Design the skin side of the buckle half of a leather watch strap. Lengths are along the strap's inner side.

The half runs 70 mm from the watch's spring bar to the buckle's bar: 12 mm straight, a curve of 19 mm inside radius through 139 degrees, and 12 mm straight. Its top ply, 1 mm thick, folds round both bars and is glued back under itself. These flaps lie from 4.5 to 11.5 mm from each bar. Your part covers their cut ends, so that no edge rubs the wrist, and a cross seam 9 mm from each bar must catch it.

The top ply is 21.8 mm wide at the watch and narrows to 19.8 mm by 38 mm. Seams run 1.85 mm inside its edges. The layers are glued flat and curved afterwards, which costs your part 2.4 mm of reach in all. Expect sweat and daily bending. 20,000 a year.

Leather 1 mm thick matches the flaps: between them it lies level against the top ply, and it bends with the strap. It is die-cut to the top ply's taper, so the edges can be finished together.

The length follows from the flaps. Ending level with them would leave a seam line on the wrist and nothing for the cross stitches to hold. So the lining laps each flap over its full 7 mm on the curve, which makes the blank 62.9 mm long. Glued flat, it loses 1.2 mm at each end and still laps by about 5.8 mm. The seam at 9 mm then passes over 3 mm inside its end.

At each flap's end the lining steps up to the top ply by 1.05 mm, one ply and a glue line. Both steps and the curve are formed hot, so the leather does not pull on the glue. The price is a strap one ply thicker near both bars.

The part in CadQuery (millimetres):

```python
"""Short lining."""

from math import acos, asin, cos, degrees, radians, sin
import cadquery as cq

PLAY = 0.05
BAR_Y = 22.9
PLY = 1
EYE_W = 21.8
TAIL_W = 19.8
TAPER_X = 32
CLIMB = 46
LEAD = 12
LOOP_R = 19
FLAP_L = 11.5
FLAP_RISE = 30
FLAP_R = 4
GLUE = 0.05
TO_BUCKLE = 12
LOOP_Y = BAR_Y + LEAD * sin(radians(CLIMB)) - LOOP_R * cos(radians(CLIMB))
LAP = 2 * PLY + PLAY  # the long half lies on the short one
SKEW = degrees(asin(LAP / (2 * LOOP_Y)))
RAMP = (2 * PLY - GLUE - FLAP_R * (1 - cos(radians(FLAP_RISE)))) / sin(radians(FLAP_RISE))
THROAT = RAMP * cos(radians(FLAP_RISE)) + FLAP_R * sin(radians(FLAP_RISE))
SHORT = [(LEAD, 0), (LOOP_R, 90 + CLIMB + SKEW), (TO_BUCKLE, 0)]
JOG, JOG_R = PLY + GLUE, 2 * PLY
JOG_X, JOG_Z = LEAD - FLAP_L, LOOP_R - JOG + JOG_R  # from the centre of the step's first bend to the loop's
MERGE = degrees(acos((JOG_X * sin(radians(FLAP_RISE)) + JOG_Z * cos(radians(FLAP_RISE)) - JOG_R - PLY) / (LOOP_R - PLY))) - FLAP_RISE
JOG_L = JOG_X * cos(radians(FLAP_RISE)) - JOG_Z * sin(radians(FLAP_RISE)) + (LOOP_R - PLY) * sin(radians(FLAP_RISE + MERGE))
LINING_END = [(FLAP_L - THROAT, 0), (-JOG_R, -FLAP_RISE), (JOG_L, 0), (PLY, FLAP_RISE + MERGE)]
SHORT_LINING = LINING_END + [(LOOP_R, SHORT[1][1] - 2 * MERGE)] + LINING_END[::-1]
START = cq.Location((0, 0, 0), (0, 1, 0), -CLIMB)


def advance(pose, size, angle):
    if not angle:
        return pose * cq.Location((size, 0, 0))
    return pose * cq.Location((0, 0, -size), (0, 1, 0), angle) * cq.Location((0, 0, size))


def point(pose, height):
    """The (x, z) of the place at this height over the path."""
    x, _, z = (pose * cq.Location((0, 0, height))).toTuple()[0]
    return x, z


def trace(profile, pose, runs, height):
    """Draw the runs at this height over the path; gives the profile and the pose at their end."""
    for size, angle in runs:
        end = advance(pose, size, angle)
        if angle:
            middle = advance(pose, size, angle / 2)
            profile = profile.threePointArc(point(middle, height), point(end, height))
        else:
            profile = profile.lineTo(*point(end, height))
        pose = end
    return profile, pose


def half_width(x):
    return (EYE_W - (EYE_W - TAIL_W) * min(max(x / TAPER_X, 0), 1)) / 2


LINING_AT = START * cq.Location((THROAT, 0, -JOG))
runs = SHORT_LINING
runs_back = [(size, -angle) if angle else (-size, 0) for size, angle in runs[::-1]]

# the bent ply, seen from the side
profile = cq.Workplane("XZ").moveTo(*point(LINING_AT, 0))
profile, pose = trace(profile, LINING_AT, runs, 0)
profile = profile.lineTo(*point(pose, PLY))
profile, pose = trace(profile, pose, runs_back, PLY)
part = profile.close().extrude(EYE_W / 2, both=True)

# the taper, seen from above
side = [(x, half_width(x)) for x in (-5, 0, TAPER_X, 60)]
plan = (
    cq.Workplane("XY")
    .polyline(side + [(x, -y) for x, y in side[::-1]])
    .close()
    .extrude(80, both=True)
)

result = part.intersect(plan)
```
